We need the piece that closes the front, bottom and rear of a field robot's sealed electronics tub. Measure x from the middle, y from the front face, z from the soil. The tub is 260 wide and 640 long, with its underside at z 75, front rim at 220 and rear rim at 260. The aluminium side walls stand against its inner face and need a watertight joint; their rim flanges turn in with a 6 mm outer radius. The nose must ride over clods.

Floor screws: M6 at x ±88, y 71 and 249 (5 kg battery); M4 at x ±90, y 341 and 581. Rear wall, as x, z: M25 glands at −42, 228; 0, 228; −42, 186. A 16 mm vent neck at 42, 228. M8 at ±105, 185 and 240, carrying 400 N down a side. Clinch nuts, 6.4 holes, at ±30, 90 and 146. Mud and rain; two a year.

One strip of 3 mm 5052 sheet, laser-cut and folded, makes all three walls, so there is no seam across the floor where mud and water sit. The alloy folds well and welds to the sides.

The nose turns under at z 150 and slopes 35° from the vertical, meeting the floor 52.5 mm behind the front face. Two gentle bends of 12 mm inner radius shape it; the rear bend has 3 mm. The front floor bend ends near y 60, so the battery holes at y 71 lie on flat sheet.

The upper corners are rounded 6 mm to follow the side flanges. Screw holes have normal clearance: 9 for M8, 6.6 for M6, 4.5 for M4. Glands get 25.2 and the vent 16.2. The clinch-nut holes are drilled to size after folding, because their fit decides whether the nuts hold.

The part in build123d (millimetres):

```python
"""Hull belly."""

import math
from build123d import *

CLEAR = {3: 3.4, 4: 4.5, 5: 5.5, 6: 6.6, 8: 9, 12: 13}
CLINCH = {"hole": 6.4, "body": 8.7, "shank": 0.9, "thread": 7.5}  # blind self-clinching nut M5
WALL = 3
HULL_W, FLOOR_Z, DECK_Z = 260, 75, 225
HULL_L = 640
CHIN_Z, CHIN_ANGLE, CHIN_R = 150, 35, 12  # the front turns under from this height, in two bends of this inner radius
CHIN_Y = (CHIN_Z - FLOOR_Z) * math.tan(math.radians(CHIN_ANGLE))
STEP = 40
GASKET = 3
SQUEEZE = 1
RIM_Z = DECK_Z - WALL - GASKET + SQUEEZE
GLAND_HOLE, NECK_HOLE = 25.2, 16.2  # M25 cable entries; the vent's M16 neck
REAR_GLANDS = {"charge": (-42, 228), "head": (0, 228), "sprayer": (-42, 186)}
VENT_AT = (42, 228)
BATTERY, BATTERY_Y = (200, 150, 125), 160
STRAP_X = 88
STRAP_SCREW_Y = BATTERY[1] / 2 + 14
SHELF_Y = 461
SHELF_LEGS = (180, 240)
RAIL_X = 105
REAR_POST_BOLT_Z = (185, 240)
PUMP_Z = 118
PUMP_SCREWS = (60, 56)


def grid(width, length, centre=(0, 0)):
    return [(centre[0] + i * width / 2, centre[1] + j * length / 2) for i in (-1, 1) for j in (-1, 1)]


def bent_section(plane, sheet, middle, radii=None):
    """The sketch of a sheet that is bent along a middle line; the inner radii are one thickness, unless given."""
    with BuildLine() as line:
        FilletPolyline(*middle, radius=[r + sheet / 2 for r in radii or [sheet] * (len(middle) - 2)])

    def across(edge, t):
        return [tuple(round(n, 4) for n in edge @ t + (edge % t).rotate(Axis.Z, turn) * sheet / 2) for turn in (90, -90)]

    with BuildSketch(plane) as section:
        with BuildLine():
            for edge in line.edges():
                for start, mid, end in zip(*(across(edge, t) for t in (0, 0.5, 1))):
                    if edge.geom_type == GeomType.CIRCLE:
                        ThreePointArc(start, mid, end)
                    else:
                        Line(start, end)
            for t in (0, 1):
                Line(*across(line.wire(), t))
        make_face()
    return section.sketch


STRAP_SCREWS = grid(2 * STRAP_X, 2 * STRAP_SCREW_Y, (0, BATTERY_Y))
SHELF_SCREWS = grid(*SHELF_LEGS, (0, SHELF_Y))
REAR_POST_BOLTS = [(s * RAIL_X, z) for s in (-1, 1) for z in REAR_POST_BOLT_Z]
PUMP_BOLTS = grid(*PUMP_SCREWS, (0, PUMP_Z))


def belly_line(inset):
    """The belly from the front rim to the rear rim, so far inside its outer face."""
    return [(inset, RIM_Z), (inset, CHIN_Z + inset * math.tan(math.radians(CHIN_ANGLE / 2))),
            (CHIN_Y + inset * math.tan(math.radians(45 - CHIN_ANGLE / 2)), FLOOR_Z + inset),
            (HULL_L - inset, FLOOR_Z + inset), (HULL_L - inset, RIM_Z + STEP)]


with BuildPart() as belly:
    extrude(bent_section(Plane.YZ, WALL, belly_line(WALL / 2), (CHIN_R, CHIN_R, WALL)), amount=HULL_W / 2, both=True)
    fillet([e for e in belly.edges().filter_by(Axis.Y) if e.center().Z > RIM_Z - 1], 2 * WALL)
    with BuildSketch(Plane.XY.offset(FLOOR_Z)):
        with Locations(STRAP_SCREWS):
            Circle(CLEAR[6] / 2)
        with Locations(SHELF_SCREWS):
            Circle(CLEAR[4] / 2)
    extrude(amount=WALL, mode=Mode.SUBTRACT)
    with BuildSketch(Plane.XZ.offset(-HULL_L)):  # the rear wall
        with Locations(*REAR_GLANDS.values()):
            Circle(GLAND_HOLE / 2)
        with Locations(VENT_AT):
            Circle(NECK_HOLE / 2)
        with Locations(REAR_POST_BOLTS):
            Circle(CLEAR[8] / 2)
        with Locations(PUMP_BOLTS):
            Circle(CLINCH["hole"] / 2)
    extrude(amount=WALL, mode=Mode.SUBTRACT)

result = belly.part
```
